Please design the seat that pushes a 25 mm ball up against its housing to lock it. Heights are from the housing's floor.

The ball's centre is 27.2 mm up, and its underside has a flat 8 mm across. The bore is 29 mm across at the floor and narrows by 1.7 degrees a side, with a flat 13.3 mm from the axis on the +x side. Keep below 22 mm, where the ball's neck swings.

On the floor a steel wedge, 11.6 mm wide, slides along x. Its 45 degree ramp starts 1.7 mm up at x = -5 and rises to 9.7 mm at x = 3; its back is at x = 6.5. A screw 5.2 mm up drives it toward -x through a 10 mm square nut, 5.2 mm thick, that lies against the flat. The seat must guide the wedge, stay square to it and pass 1.1 kN to the ball. Everything is greased. 50,000 a year.

The top is a spherical hollow of the ball's own radius, with 3 mm of material under the ball. Its rim is 19 mm across. Less the ball's 8 mm flat, that leaves about 240 mm², so 1.1 kN presses on the ball with only about 4.6 MPa. The brim stops 19.2 mm above the floor, below the neck's path.

Underneath, two ribs 4.2 mm wide are cut to the wedge's 45 degrees and stand on its ramp. Their pressure is about 20 MPa, which suits glass-filled nylon, PA6-GF30. The ribs lead the thrust out to a 2.2 mm skirt, which keeps the seat upright in the bore. Two cheeks guide the wedge with 0.2 to 0.3 mm on each side, least at its top because of the draft, and the channel between them stays open toward the screw for the nut.

A flat on the skirt follows the one in the bore, so the ramp always faces the wedge. Play to the housing is 0.3 mm. Ribs, cheeks and channel all open downward, so a plain two-part mould makes it.

The part in CadQuery (millimetres):

```python
"""Ball cup. z = 0 lies 8.8 mm below the housing's floor."""

import cadquery as cq
from math import radians, tan

DRAFT = 0.6
LEAN = tan(radians(DRAFT))
WING_Z = 14
BALL_D = 25
BALL_Z = 36
BORE_R = 14.5
BORE_DRAFT = 1.7
NUT_FLAT = 13.3
FLOOR = 8.8
WEDGE_W = 11.6
WEDGE_BACK = 6.5
WEDGE_NOSE = -5
WEDGE_TIP = 1.7
RAMP = 45
CUP_LOW, CUP_TOP, CUP_WALL, CUP_SKIRT, CUP_PLAY = 11, 28, 3, 2.2, 0.3
CUP_RIB, CUP_CHEEK, CHEEK_FROM = 4.2, 2.2, 1


def ramp_z(x):
    return FLOOR + WEDGE_TIP + (x - WEDGE_NOSE) * tan(radians(RAMP))


def bore_r(z):
    # The ball housing's bore above the floor
    return BORE_R - (z - FLOOR) * tan(radians(BORE_DRAFT))


def flat_x(z):
    # The flat in that bore, on which the nut bears and which keys the cup
    return NUT_FLAT - (z - WING_Z) * LEAN


def cup_channel():
    # The room for wedge and nut, under the cup's ramp
    below_ramp = (
        cq.Workplane("XZ")
        .polyline([(-BORE_R, 0), (2 * BORE_R, 0), (2 * BORE_R, ramp_z(2 * BORE_R)), (-BORE_R, ramp_z(-BORE_R))])
        .close()
        .extrude(WEDGE_W, both=True)
    )
    return (
        cq.Workplane("XY", origin=(WEDGE_NOSE + BORE_R, 0, FLOOR))
        .rect(2 * BORE_R, WEDGE_W + 2 * CUP_PLAY)
        .extrude(BALL_Z - BALL_D / 2 - CUP_WALL - FLOOR, taper=DRAFT)
        .intersect(below_ramp)
    )


# Slides, greased, in the housing. Two ribs stand on the wedge and lead its thrust to the skirt, and two cheeks guide it
ball, side, under = BALL_D / 2, WEDGE_W / 2, CUP_TOP - CUP_WALL
sole, low, high = BALL_Z - ball - CUP_WALL, bore_r(CUP_LOW) - CUP_PLAY, bore_r(CUP_TOP) - CUP_PLAY


def drafted_block(x0, x1, y0, y1):
    # Hangs from the cup's underside and narrows downwards
    return (
        cq.Workplane("XY", origin=(0, 0, under))
        .polyline([(x0, y0), (x1, y0), (x1, y1), (x0, y1)])
        .close()
        .extrude(CUP_LOW - under, taper=DRAFT)
    )


rib = drafted_block(-low, WEDGE_BACK, side - CUP_RIB, side)
cheek = drafted_block(CHEEK_FROM, low, side, side + CUP_CHEEK)
joint = drafted_block(CHEEK_FROM, WEDGE_BACK, side - CUP_RIB, side + CUP_CHEEK)
ribs = (
    rib.union(joint)
    .union(cheek)
    .mirror("XZ", union=True)
    .intersect(cq.Workplane("XY").circle(high - CUP_SKIRT / 2).extrude(CUP_TOP))
)

beyond_flat = (
    cq.Workplane("XZ")
    .polyline([(flat_x(0) - CUP_PLAY, 0), (2 * BORE_R, 0), (2 * BORE_R, BALL_Z), (flat_x(BALL_Z) - CUP_PLAY, BALL_Z)])
    .close()
    .extrude(BORE_R, both=True)
)

cup = (
    cq.Workplane("XZ")
    .polyline([(0, CUP_TOP), (0, sole), (5, sole), (high - CUP_SKIRT - 1.6, under), (high - CUP_SKIRT, under),
               (low - CUP_SKIRT, CUP_LOW), (low, CUP_LOW), (high, CUP_TOP)])
    .close()
    .revolve(360, (0, 0, 0), (0, 1, 0))
    .union(ribs)
    .cut(beyond_flat)
    .cut(cup_channel())
    .cut(cq.Workplane("XY", origin=(0, 0, BALL_Z)).sphere(ball))
)

result = cup
```
